In a box on a robot's arm, a long spring draws a hose conduit back after each wrist movement. We need the piece that passes the spring's push to the conduit; it travels with the conduit.

The conduit measures 44 mm over its ribs. The spring is wound from 4 mm stainless wire, 62 mm outside and 54 mm inside, and sits round the conduit. It pushes with 35 N at rest and 140 N if fully closed. The conduit's axis runs 44 mm above the box's floor and 46 mm below its roof, and the piece mustn't rub on either.

It moves at every wrist cycle, dry, at 10 to 55 °C. 150 pieces a year.

The piece has to hold the spring's end, keep it centred and grip a plastic conduit without cutting it. Acetal suits that, being smooth, dry and light, and at 150 a year turning it from rod is cheaper than a mould.

A spigot 12 mm long enters the spring. At 54.07 mm it fills the coil's nominal inside and keeps it centred. It can't be counted on to grip, as a coil of this size varies by several tenths of a millimetre. The spring stays on because it is never slack: it still pushes with 35 N at rest. The collar behind it is 74 mm across and 20 mm long. It stands 6 mm outside the spring all round, so the last coil can't slip past, and still clears the floor by 7 mm.

The bore is 44 mm right through and surrounds the conduit's ribs over 32 mm. For that, the hose's designer is asked to run the conduit on to the collar's rear face, 16 mm further than it reaches now. The bore is only as wide as the ribs, and an unsplit ring can't be drawn tight, so the spring would push it along the conduit. The seat is therefore sawn through on one side after turning, and an M5 x 20 cap screw across the slit draws it tight on the ribs. The screw's thread is cut in the acetal, and its head lies 1.3 mm inside the collar's rim, so it clears the floor too.

The slit is 3 mm wide, less than the spring's 4 mm wire, so the coil's end can't drop into it. Closed fully, it takes 3 / π, or about 1 mm, off the bore and the spigot, which lets the spring stand at most 0.5 mm further off centre.

With a friction of 0.2, holding 140 N takes 140 / (0.2 x 2π), or about 110 N, of the screw's pull. Bending the seat until the slit closes takes up to 300 N more. Tightened to 0.6 N m, the screw pulls with about 600 N, which leaves at least 300 N for the grip and some room for the plastics to relax. The grip has to hold the spring's push of up to 140 N, which should be tried with the chosen conduit.

The model, in OpenSCAD:

```openscad
// Spring seat.

$fn = 192;

SHRUNK = 0.07;  // on the diameter of a bush, a cap or a large seat
// Steps [diameter, length] from z = 0 up
OUTSIDE = [[74, 20], [54 + SHRUNK, 12]];
INSIDE = 44;
CHAMFER = 0.5;
SLIT = 3;  // lets the seat close on the conduit; narrower than the spring's wire
CLAMP_SCREW = [29, 0, 10];  // M5 x 20, across the slit

length = OUTSIDE[0][1] + OUTSIDE[1][1];

module rod(d, z0, z1) {
    translate([0, 0, z0]) cylinder(d = d, h = z1 - z0);
}

// The section of the seat, with the standing corners chamfered
module section() {
    flange = OUTSIDE[0][0] / 2;
    flange_top = OUTSIDE[0][1];
    neck = OUTSIDE[1][0] / 2;
    bore = INSIDE / 2;
    polygon([
        [flange - CHAMFER, 0],
        [flange, CHAMFER],
        [flange, flange_top - CHAMFER],
        [flange - CHAMFER, flange_top],
        [neck, flange_top],
        [neck, length - CHAMFER],
        [neck - CHAMFER, length],
        [bore + CHAMFER, length],
        [bore, length - CHAMFER],
        [bore, CHAMFER],
        [bore + CHAMFER, 0]
    ]);
}

difference() {
    rotate_extrude() section();
    translate([0, -SLIT / 2, -1]) cube([40, SLIT, length + 2]);
    // Counterbore, clearance hole, and the M5 thread, drawn at its full diameter
    translate(CLAMP_SCREW) rotate([-90, 0, 0]) {
        rod(9.5, 8, 30);
        rod(5.5, 0, 9);
        rod(5, -30, 0);
    }
}
```
